- A lid in the top deck of a robotic mower, over the keypad and the height knob. It opens by one finger to at least 75 degrees and stays shut while mowing.
- Datum: on the ground under the drive axle; x toward the tail, z up.
- Deck surface: z = 217.9 at x = -153, rising at 12 degrees, then rounding off to 231.2 at x = -52 and 233.0 at x = 13.
- Opening corners: (-153.8, ±28.3), (-130.4, ±54.8), (13.8, ±61.8), with radii of 15, 23 and 21 mm. A ledge runs 6 mm below the deck.
- Hinge line at x = -169, z = 208.7, under the 3 mm deck: two cradles with 5 mm slots, from y = ±21.4 to ±25.
- Ledge magnets, 6 x 3 mm, at (3, ±42).
- Knob below: top at z = 204.6, 44 mm across, centred at x = -109.
- Chassis lid below the hinge line: z = 181.5, in a channel 68 mm wide that ends at x = -143. The shell floats on the chassis and carries the hatch with it: up to 3 mm down, 12 mm back, 5 mm ahead and 6 mm to each side.
- Up to 15 mm above the deck is free. Ahead of the opening stands the camera pod: in the middle its back rises from z = 221.7 at x = -162 to 239 at x = -214.
- Sun, rain, 10 N of careless push when open. 30,000 a year.

The hinge line lies under the deck and ahead of the opening, so a plain hinged edge would jam. The hatch reaches its pins by a curved arm, 42 mm wide and 5 mm thick, that runs round the hinge line at a radius of 18.4 to 23.4 mm. It swings out past the deck's edge and bears on that edge at 78 degrees, which ends the travel. The lid's front edge then stands 0.4 mm clear of the pod's back. A push of 10 N at the far end bends the arm by about 1 mm at this front edge, so the edge then leans on the pod and may mark it. The pod's back must therefore be made 2 mm lower, which widens the gap to 2.3 mm.

ASA stands the sun, and moulding forms arm, pins and lid together, with a slide for each half of the arm. The 4.7 mm pins turn freely in the 5 mm slots.

The lid is 2.5 mm thick and follows the deck. Along the sides and back, a rim 2 to 2.5 mm thick reaches the ledge. Four ribs, 8 mm deep at the arm, lead its load into the lid and run out at x = -60.

A 10 mm high hood, open at the front, takes a fingertip about 150 mm from the pins. The magnets lie 172 mm from them, so the finger pulls slightly harder than they do. Two more magnets sit in bosses over those in the ledge, 0.2 mm away.

The part in FreeCAD (millimetres):

```python
"""Hatch."""

import FreeCAD as App
import Part
from FreeCAD import Vector
import math

WALL = 2.5
SHELL_WALL = 3
DECK_ANGLE = 12
DECK_KNEE = (-96, 230)
DECK_TAIL = (120, 236)
DECK_BLEND = 44
HATCH = [(-153, 0), (-153, 28, 14), (-130, 54, 22), (13, 61, 20), (13, 0)]
HATCH_GAP = 0.8
FINGER_HOOD = (-24, 10, 10, 24)  # front, back, height, half width at its foot
LEDGE_DEPTH, HATCH_RIB = 6, 2
HINGE_X, HINGE_Z, HINGE_PIN, HATCH_OPENS = -169, 208.7, 5, 78
HINGE_ARM = (21, 18.4, 23.4)  # half width, inner and outer radius
HATCH_RIBS, HATCH_RIB_DEPTH, HATCH_RIB_END = (6.5, 19), 8, -60
LATCH = (3, 42)
MAGNET = (6, 3)
GLUE_GAP = 0.2
FLAT = App.Placement()
ACROSS = App.Placement(Vector(), App.Rotation(Vector(1, 0, 0), 90))  # sketches in x and z; their height runs along -y
ALONG = App.Placement(Vector(), App.Rotation(Vector(1, 1, 1), 120))  # sketches in y and z; their height runs along +x


def lean(height, degrees):
    return height * math.tan(math.radians(degrees))


def both(points):
    """Each place and its twin on the other side."""
    return [(p[0], side * p[1], *p[2:]) for p in points for side in (-1, 1)]


def whole(half, about=1):
    """A closed, symmetric outline from one half of it; its two ends lie on the middle line and are dropped."""
    flip = lambda p: (p[0], -p[1], *p[2:]) if about else (-p[0], *p[1:])
    return half[1:-1] + [flip(p) for p in half[-2:0:-1]]


def oblong(length, width, radius, x=0, y=0):
    return [(x + i * length / 2, y + j * width / 2, radius) for i, j in ((-1, -1), (1, -1), (1, 1), (-1, 1))]


def shifted(points, inset):
    """The corners of a polygon, moved in by inset; a corner's radius follows."""
    flat = [Vector(p[0], p[1], 0) for p in points]
    turn = math.copysign(1, sum(a.cross(b).z for a, b in zip(flat, flat[1:] + flat[:1])))
    out = []
    for p, a, b, c in zip(points, flat[-1:] + flat, flat, flat[1:] + flat[:1]):
        u, v = (b - a).normalize(), (c - b).normalize()
        q = b + Vector(0, 0, turn).cross(u + v) * (inset / (1 + u.dot(v)))
        out.append((q.x, q.y, max(p[2] - inset * turn * math.copysign(1, u.cross(v).z), 0.3) if len(p) > 2 and p[2] else 0))
    return out


def outline(points, inset=0.0, z=0.0):
    """A closed wire through corners (x, y) or (x, y, radius)."""
    points = shifted(points, inset)
    flat, corners = [Vector(p[0], p[1], z) for p in points], []
    for p, a, b, c in zip(points, flat[-1:] + flat, flat, flat[1:] + flat[:1]):
        u, v = (a - b).normalize(), (c - b).normalize()
        half = u.getAngle(v) / 2
        reach = p[2] / math.tan(half)
        corners.append((b + u * reach, b + (u + v).normalize() * (p[2] / math.sin(half) - p[2]), b + v * reach))
    edges = []
    for p, corner, after in zip(points, corners, corners[1:] + corners[:1]):
        if p[2]:
            edges.append(Part.Arc(*corner).toShape())
        edges.append(Part.makeLine(corner[2], after[0]))
    return Part.Wire(edges)


def prism(points, z0, z1, inset=0.0, draft=0.0, at=FLAT):
    """An outline raised from z0 to z1; it narrows by the draft on its way."""
    first = outline(points, inset, z0)
    if draft:
        solid = Part.makeLoft([first, outline(points, inset + lean(abs(z1 - z0), draft), z1)], True, True)
    else:
        solid = Part.Face(first).extrude(Vector(0, 0, z1 - z0))
    return solid.transformed(at.toMatrix())


def peg(x, y, d, z0, z1, draft=0.0, at=FLAT):
    """A round post or hole, d across at z0; it narrows by the draft on its way to z1."""
    base, way, high = Vector(x, y, z0), Vector(0, 0, math.copysign(1, z1 - z0)), abs(z1 - z0)
    if draft:
        solid = Part.makeCone(d / 2, d / 2 - lean(high, draft), high, base, way)
    else:
        solid = Part.makeCylinder(d / 2, high, base, way)
    return solid.transformed(at.toMatrix())


def rib(a, b, thick, z0, z1, draft=0.5):
    """A wall from a to b that stands on z0 and thins toward z1."""
    a, b = Vector(a[0], a[1], 0), Vector(b[0], b[1], 0)
    side = (b - a).normalize().cross(Vector(0, 0, thick / 2))
    return prism([(p.x, p.y) for p in (a + side, b + side, b - side, a - side)], z0, z1, draft=draft)


def height(line, x, blend):
    """z at x on a line of corners (x, z) that are blended over so much to each side."""
    slopes = [(b[1] - a[1]) / (b[0] - a[0]) for a, b in zip(line, line[1:])]
    ramp = lambda d: 0 if d < -blend else d if d > blend else (d + blend) ** 2 / (4 * blend)
    return line[0][1] + slopes[0] * (x - line[0][0]) + sum((t - s) * ramp(x - p[0]) for p, s, t in zip(line[1:], slopes, slopes[1:]))


def under(line, blend, lift=0.0, floor=-60, reach=280):
    """All that lies under such a line, drawn out to both sides."""
    spot = lambda x: Vector(x, -reach, height(line, x, blend) + lift)
    edges, last = [], spot(line[0][0])
    for x, z in line[1:-1]:
        curve = Part.BezierCurve()
        curve.setPoles([spot(x - blend), Vector(x, -reach, z + lift), spot(x + blend)])
        edges += [Part.makeLine(last, spot(x - blend)), curve.toShape()]
        last = spot(x + blend)
    corners = [last, spot(line[-1][0]), Vector(line[-1][0], -reach, floor), Vector(line[0][0], -reach, floor), spot(line[0][0])]
    edges += [Part.makeLine(a, b) for a, b in zip(corners, corners[1:])]
    return Part.Face(Part.Wire(edges)).extrude(Vector(0, 2 * reach, 0))


DECK_LINE = [(-420, DECK_KNEE[1] - lean(420 + DECK_KNEE[0], DECK_ANGLE)), DECK_KNEE, DECK_TAIL]


def deck(x):
    return height(DECK_LINE, x, DECK_BLEND)


def under_deck(depth=0.0):
    return under(DECK_LINE, DECK_BLEND, -depth)


HOOD_SILL, HOOD_LIP = (FINGER_HOOD[0] + 4.8, deck(FINGER_HOOD[0])), (FINGER_HOOD[0] + 9, deck(FINGER_HOOD[0]) + FINGER_HOOD[2] - WALL)
HOOD_MOUTH = [(HOOD_SILL[0] - 0.4, HOOD_SILL[1] - 9), (HOOD_SILL[0] + 0.2, HOOD_LIP[1] - 0.3), (HOOD_LIP[0] + 6, HOOD_LIP[1] + 0.1), (HOOD_LIP[0] + 6, HOOD_SILL[1] - 9)]


def finger_hood(depth=0.0, mouth=None):
    """The hood, or the room that lies depth inside it; mouth is the side view of its open front."""
    front, back, high, half = FINGER_HOOD
    z = deck(front)
    side = [(front - 12, z - 1.5), (front + 8, z - 0.5, 7), (front + 9, z + high, 1), (front + 20, z + high + 0.5, 6), (back + 6, z - 1.5), (back + 6, z - 12), (front - 12, z - 12)]
    end = [(0, z - 10), (half + 6, z - 10), (half - 6.5, z + high + 2), (0, z + high + 2)]
    length = prism(mouth or side, -40, 40, inset=0 if mouth else depth, at=ACROSS)
    return length.common(prism(whole(end, 0), front - 20, back + 20, inset=depth, at=ALONG))


def hinge_arm(thinner):
    """The gooseneck from the hatch's front edge to its pin, as an outline in x and z."""
    inner, outer, half = HINGE_ARM[1] + thinner, HINGE_ARM[2] - thinner, HINGE_PIN / 2 - thinner
    spot = lambda r, a: Vector(HINGE_X + r * math.cos(math.radians(a)), HINGE_Z + r * math.sin(math.radians(a)), 0)
    edge = HATCH[0][0] - HATCH_GAP + 0.2
    stop = Vector(edge - HINGE_X, deck(edge) - SHELL_WALL - 0.3 - HINGE_Z, 0)  # the open hatch's arm bears on this edge of the deck
    top, low = 25, math.degrees(math.atan2(stop.y, stop.x) - math.asin(HINGE_PIN / 2 / stop.Length)) - HATCH_OPENS
    root = Vector(HINGE_X + outer + 0.5, deck(HINGE_X + outer) - 1, 0)
    pin = spot(0, 0)
    side = spot(half, low + 90) - pin
    knee = low + math.degrees(math.asin(half / inner))
    heel = low - math.degrees(math.asin(half / outer))
    return Part.Wire([
        Part.Arc(spot(inner, top), spot(inner, -20), spot(inner, knee)).toShape(),
        Part.makeLine(spot(inner, knee), pin + side),
        Part.Arc(pin + side, spot(half, low + 180), pin - side).toShape(),
        Part.makeLine(pin - side, spot(outer, heel)),
        Part.Arc(spot(outer, heel), spot(outer, -30), spot(outer, -3)).toShape(),
        Part.makeLine(spot(outer, -3), root),
        Part.makeLine(root, spot(inner, top)),
    ])


def make_hatch():
    """Lies flush in the deck over the keypad and the height knob; a fingertip in its hood lifts it off two pairs of magnets."""
    far, heel = HINGE_ARM[0], HINGE_X + HINGE_ARM[2] - 1.5
    slope = prism([(heel, deck(heel) - WALL - HATCH_RIB_DEPTH), (HATCH_RIB_END, deck(HATCH_RIB_END) - WALL - 0.5), (HATCH_RIB_END, 240), (heel, 240)], -far, far, at=ACROSS).common(under_deck(1))
    hatch = prism(whole(HATCH), 205, 240).cut(under_deck(WALL))
    rim = prism(whole(HATCH), 240, 205, inset=1.3, draft=1)
    rim = rim.cut(prism(whole(HATCH), 205, 240, inset=1.9 + HATCH_RIB - 0.4, draft=1))
    rim = rim.cut(prism(oblong(60, 160, 0, -166), 200, 245, draft=2))
    hatch = hatch.fuse(rim)
    hatch = hatch.fuse([peg(x, y, 9, 215, 240, -1) for x, y in both([LATCH])])
    hatch = hatch.common(under_deck())
    hatch = hatch.cut(under_deck(LEDGE_DEPTH))
    hatch = hatch.fuse([rib((heel, y), (HATCH_RIB_END, y), 2, deck(HATCH_RIB_END), HINGE_Z - 2).common(slope) for _, y in both([(0, y) for y in HATCH_RIBS])])
    hatch = hatch.fuse(finger_hood().cut(under_deck(1)).common(prism(whole(HATCH), 205, 250, inset=0.4)))
    hatch = hatch.cut(finger_hood(WALL).common(prism(whole(HATCH), 205, 250, inset=5, draft=1)))
    hatch = hatch.cut(finger_hood(WALL, HOOD_MOUTH))
    hatch = hatch.cut(peg(HINGE_X, HINGE_Z, 2 * HINGE_ARM[1] - 0.4, -40, 40, at=ACROSS))
    hatch = hatch.cut([peg(x, y, MAGNET[0] + GLUE_GAP, 215, deck(x) - LEDGE_DEPTH + MAGNET[1] + 0.1) for x, y in both([LATCH])])
    arm = Part.makeLoft([hinge_arm(lean(abs(y), 0.55)).translated(Vector(0, 0, y)) for y in (-far, 0, far)], True, True)
    hatch = hatch.fuse(arm.transformed(ACROSS.toMatrix()))
    hatch = hatch.fuse(peg(HINGE_X, HINGE_Z, HINGE_PIN - 0.3, -far - 3.7, far + 3.7, at=ACROSS))
    return hatch.removeSplitter()


result = make_hatch()
Part.show(result)
```
